An open-topped sheet steel box, 351 × 201 mm outside, rides on a robot's carriage with air valves and a circuit board inside, and this part is the top and the two short skirts of its removable cover. Measured from the box's rim, knock-out openings in one 201 mm end wall begin 27 mm down and must stay free, while two flat plates, cut to this part's outline and welded to its open edges, close the long sides and take the screws. It keeps out oily dust, carries only its own weight under the carriage's accelerations, and 300 are wanted a year.

Nothing loads this cover, so thin sheet will do. It is one strip of 1.5 mm DC01, laser cut and bent twice. The flat side plates are welded on and the whole cover is powder coated. Pressing it in one piece would need a tool that 300 a year would not repay.

The skirts stand 0.3 mm clear of the box's end walls, so the painted cover still slides on. They hang 13 mm below the rim, which keeps dust from falling in and stays 14 mm above the knock-outs. The strip is 201.6 mm wide, which gives the side plates the same 0.3 mm of play.

The top slopes: one skirt is 57 mm high and the other 24 mm. The high edge has an inner bend radius of 36 mm, the low edge 3 mm.

CAD program (CadQuery, mm):

```python
"""Lid. x and y start from an outer corner of the box, z from the skirts' lower edge, 13 mm below the box's rim."""

import math

import cadquery as cq

SHEET = 1.5
BOX_X = (1272, 1623)
BOX_Y = (68, 269)
LID_Z, LID_TOP, LID_R, LID_PLAY = 998, (1055, 1022), 36, 0.3
LOW_R = 3  # inner radius of the low end's bend

out, length, width = LID_PLAY + SHEET, BOX_X[1] - BOX_X[0], BOX_Y[1] - BOX_Y[0]
x_high, x_low = -out, length + out
slope = math.atan2(LID_TOP[0] - LID_TOP[1], x_low - x_high)

# centres of the two bends
low = (
    x_low - SHEET - LOW_R,
    LID_TOP[1] - LID_Z - (LOW_R + SHEET) * math.tan(math.pi / 4 - slope / 2),
)
high = (
    x_high + SHEET + LID_R,
    LID_TOP[0] - LID_Z - (LID_R + SHEET) * math.tan(math.pi / 4 + slope / 2),
)


def bend_end(centre, radius):
    """The point where a bend meets the sloping top."""
    return (centre[0] + radius * math.sin(slope), centre[1] + radius * math.cos(slope))


lid = (
    cq.Workplane("XZ", origin=(0, width + LID_PLAY, 0))
    # the outer face, from the low end to the high one
    .moveTo(x_low, 0)
    .lineTo(x_low, low[1])
    .tangentArcPoint(bend_end(low, LOW_R + SHEET), relative=False)
    .lineTo(*bend_end(high, LID_R + SHEET))
    .tangentArcPoint((x_high, high[1]), relative=False)
    .lineTo(x_high, 0)
    # the inner face, back to the low end
    .lineTo(x_high + SHEET, 0)
    .lineTo(x_high + SHEET, high[1])
    .tangentArcPoint(bend_end(high, LID_R), relative=False)
    .lineTo(*bend_end(low, LOW_R))
    .tangentArcPoint((x_low - SHEET, low[1]), relative=False)
    .lineTo(x_low - SHEET, 0)
    .close()
    .extrude(width + 2 * LID_PLAY)
)

result = lid
```
